Close the underside of a robot's base against oily dust, and carry the post that the cable harness is tied to. The base stands on a flat plinth, so nothing may project below its foot.

Take the arm's vertical axis as zero, with X forward. The casting has a recess 4 mm deep from X −143 to +68 and 52.5 mm to each side, with 9 mm corner radii. Inside it is the opening, X −130 to +56 and 43.5 mm to each side. Six M3 threads stand in the recess's floor at X −125, −40 and +45, each 47.5 mm to left and right; their button heads are 1.65 mm high. The post's foot has two 4.5 mm holes, at X −53 and −39, 26 mm to the left.

The arm's weight goes through the casting, not through this part. It comes off for service; 400 a year.

With no weight to carry, this is only a lid, and 2 mm DC01 sheet will do. The thickness also suits the recess: 2 mm of sheet and 1.65 mm of screw head fill 3.65 of its 4 mm, so the heads stay clear of the plinth.

It measures 210 × 104 mm, 0.5 mm inside the recess all round, with 9 mm corners to match. That laps the casting by 8.5 mm along the sides, enough for the screws and a bead of liquid gasket.

The laser cuts the outline. Six 3.4 mm holes are drilled in a jig, and two 4 mm holes are reamed there for self-clinching M4 studs. Soft steel flows round the studs' heads as they are pressed in, so nothing has to be held from below when the post is fitted. Zinc plating protects it.

The model, in build123d:

```python
"""Bottom plate."""

import math
from typing import NamedTuple
from build123d import *

X, Y, Z = Vector(1, 0, 0), Vector(0, 1, 0), Vector(0, 0, 1)
LEAD_IN = 0.5
PITCH = {2: 0.4, 2.5: 0.45, 3: 0.5, 4: 0.7, 5: 0.8, 6: 1, 8: 1.25, 10: 1.5, 12: 1}
CLEAR = {2: 2.4, 2.5: 2.9, 3: 3.4, 4: 4.5, 5: 5.5, 6: 6.6, 10: 11}
FLOOR_RECESS = (-143, 68, 52.5)
FLOOR_SHEET = 2
FLOOR_SCREWS = [(x, y) for x in (-125, -40, 45) for y in (-47.5, 47.5)]
POST_AT = (-46, 20)
POST_SCREWS = 14


def figure(corners, plane=Plane.XY):
    """A face through corners (u, v) or (u, v, radius)."""
    points, runs = [Vector(*c[:2]) for c in corners], []
    for k, (c, p) in enumerate(zip(corners, points)):
        back, on = (points[k - 1] - p).normalized(), (points[(k + 1) % len(points)] - p).normalized()
        r, half = c[2] if len(c) > 2 else 0, math.radians(back.get_angle(on)) / 2
        runs.append((p + back * (r / math.tan(half)), p + (back + on).normalized() * (r / math.sin(half) - r), p + on * (r / math.tan(half))) if r else (p,))
    edges = []
    for run, following in zip(runs, runs[1:] + runs[:1]):
        edges += [Edge.make_three_point_arc(*run)] if len(run) == 3 else []
        edges += [Edge.make_line(run[-1], following[0])] if (run[-1] - following[0]).length > 1e-6 else []
    return plane * Face(Wire(edges))


def oblong(u0, u1, v0, v1, r=0):
    (u0, u1), (v0, v1) = sorted((u0, u1)), sorted((v0, v1))
    return [(u0, v0, r), (u1, v0, r), (u1, v1, r), (u0, v1, r)]


def centred(size, r=0, at=(0, 0)):
    return oblong(at[0] - size[0] / 2, at[0] + size[0] / 2, at[1] - size[1] / 2, at[1] + size[1] / 2, r)


def turn(u, v, angle):
    c, s = math.cos(math.radians(angle)), math.sin(math.radians(angle))
    return u * c - v * s, u * s + v * c


def bowed(r0, r1, a0, a1, round_ends=False):
    """A face between two radii and two angles; with round ends, a curved slot."""
    on = lambda r, a, ahead=0: Vector(*turn(r, ahead, a))
    sides = [Edge.make_three_point_arc(on(r, a0), on(r, (a0 + a1) / 2), on(r, a1)) for r in (r0, r1)]
    ends = [Edge.make_three_point_arc(on(r0, a), on((r0 + r1) / 2, a, ahead * (r1 - r0) / 2), on(r1, a)) if round_ends else Edge.make_line(on(r0, a), on(r1, a)) for a, ahead in ((a0, -1), (a1, 1))]
    return Face(Wire([ends[0], sides[1], ends[1], sides[0]]))


def spun(profile, at=(0, 0, 0), way=Z):
    """A solid of revolution: profile (radius, height), or with a corner radius."""
    return Plane(Vector(at), z_dir=way) * Solid.revolve(figure(profile, Plane.XZ), 360, Axis.Z)


class Cut(NamedTuple):
    kind: str
    name: str
    up: Vector  # toward the tool
    at: list
    d: float
    depth: float
    more: float = 0
    fit: bool = False
    jig: bool = False
    pilot: bool = False


def drilled(name, up, mouths, d, depth, sink=0, jig=False):
    return Cut("drill", name, up, [Vector(p) for p in mouths], d, depth, sink, jig=jig)


def reamed(name, up, mouths, d, depth):
    return Cut("ream", name, up, [Vector(p) for p in mouths], d, depth)


def tap_drill(cut):
    """Diameter and full depth of the hole under a thread."""
    return round((cut.d - PITCH[cut.d]) * 20) / 20, cut.depth + 2 * PITCH[cut.d]


def point_of(d):
    return d / 2 / math.tan(math.radians(70))


def chips(cut):
    """What a feature takes out."""
    r, h, up, first = cut.d / 2, cut.depth, cut.up, cut.at[0]
    if cut.kind == "face":
        plane = Plane(first, x_dir=Y if abs(up.X) > 0.5 else X, z_dir=up)
        far = plane.to_local_coords(cut.at[1])
        return [Solid.extrude(figure(oblong(0, far.X, 0, far.Y, r), plane), up * h)]
    if cut.kind == "flank":
        return [Solid.make_box((cut.at[1] - first).length, cut.d, h, Plane(first, x_dir=cut.at[1] - first, z_dir=up))]
    if cut.kind == "window":
        plane = Plane(first, x_dir=cut.at[2] - first, z_dir=up)
        corner = plane.to_local_coords(cut.at[1])
        return [Solid.extrude(figure(centred((2 * corner.X, 2 * corner.Y), r), plane), up * h)]
    if cut.kind in ("slot", "groove"):
        plane, run = Plane(first, x_dir=cut.at[1] - first, z_dir=up), (cut.at[1] - first).length
        return [Solid.extrude(plane * (bowed(run - r, run + r, 0, cut.more, True) if cut.more else figure(oblong(-r, run + r, -r, r, r))), up * h)]
    if cut.kind == "bore":
        mouth = [(r, -LEAD_IN), (r + LEAD_IN, 0), (r + LEAD_IN, 0.01)] if cut.fit else [(r, 0.01)]
        profile = [(cut.more / 2, -h), (r, -h), *mouth, (cut.more / 2, 0.01)]
    elif cut.kind == "back":
        profile = [(0, -h), (r, -h), (r, 0), (0, 0)]
    elif cut.kind == "spot":
        profile = [(0, 0), (r, 0), (r, h), (0, h)]
    elif cut.kind == "tap":
        core, deep = tap_drill(cut)
        profile = [(0, -deep - point_of(core)), (core / 2, -deep), (core / 2, -h), (r, -h), (r, 1), (0, 1)]
    elif cut.kind == "ream":
        profile = [(0, -h - 1 - point_of(cut.d - 0.2)), (r - 0.1, -h - 1), (r - 0.1, -h), (r, -h), (r, 1), (0, 1)]
    else:
        mouth = [(r, r - cut.more / 2), (cut.more / 2 + 1, 1)] if cut.more else [(r, 1)]
        profile = [(0, -h - point_of(cut.d)), (r, -h), *mouth, (0, 1)]
    return [spun(profile, p, up) for p in cut.at]


def machine(cuts):
    """Takes the features out of the part that is being built: planes, bores and slots one by one, then the holes."""
    for cut in cuts:
        if cut.kind not in ("drill", "ream", "tap"):
            add(chips(cut), mode=Mode.SUBTRACT, clean=False)
    add([chip for cut in cuts if cut.kind in ("drill", "ream", "tap") for chip in chips(cut)], mode=Mode.SUBTRACT, clean=False)


def on_z(points, z, at=(0, 0)):
    return [(at[0] + p[0], at[1] + p[1], z) for p in points]


def sheet(outline, thickness, holes=(), windows=(), slots=(), cuts=()):
    """A flat piece: outline and windows are corners or faces, holes (diameter, places), slots (width, travel along Y, places)."""
    face = lambda shape: shape if isinstance(shape, Face) else figure(shape)
    with BuildPart() as part:
        with BuildSketch():
            add(face(outline))
            for d, places in holes:
                with Locations(*places):
                    Circle(d / 2, mode=Mode.SUBTRACT)
            for window in windows:
                add(face(window), mode=Mode.SUBTRACT)
            for width, travel, places in slots:
                with Locations(*places):
                    SlotCenterToCenter(travel, width, rotation=90, mode=Mode.SUBTRACT)
        extrude(amount=thickness)
        if cuts:
            machine(cuts)
    return part.part


POST_HOLES = [(POST_AT[0] + side * POST_SCREWS / 2, POST_AT[1] + 6) for side in (-1, 1)]
BOTTOM_PLATE_CUTS = [drilled("plate's screws", -Z, on_z(FLOOR_SCREWS, 0), CLEAR[3], FLOOR_SHEET + 1), reamed("post's studs", Z, on_z(POST_HOLES, FLOOR_SHEET), 4, FLOOR_SHEET + 1)]

x0, x1, half = FLOOR_RECESS

result = sheet(oblong(x0 + 0.5, x1 - 0.5, 0.5 - half, half - 0.5, 9), FLOOR_SHEET, cuts=BOTTOM_PLATE_CUTS)
```
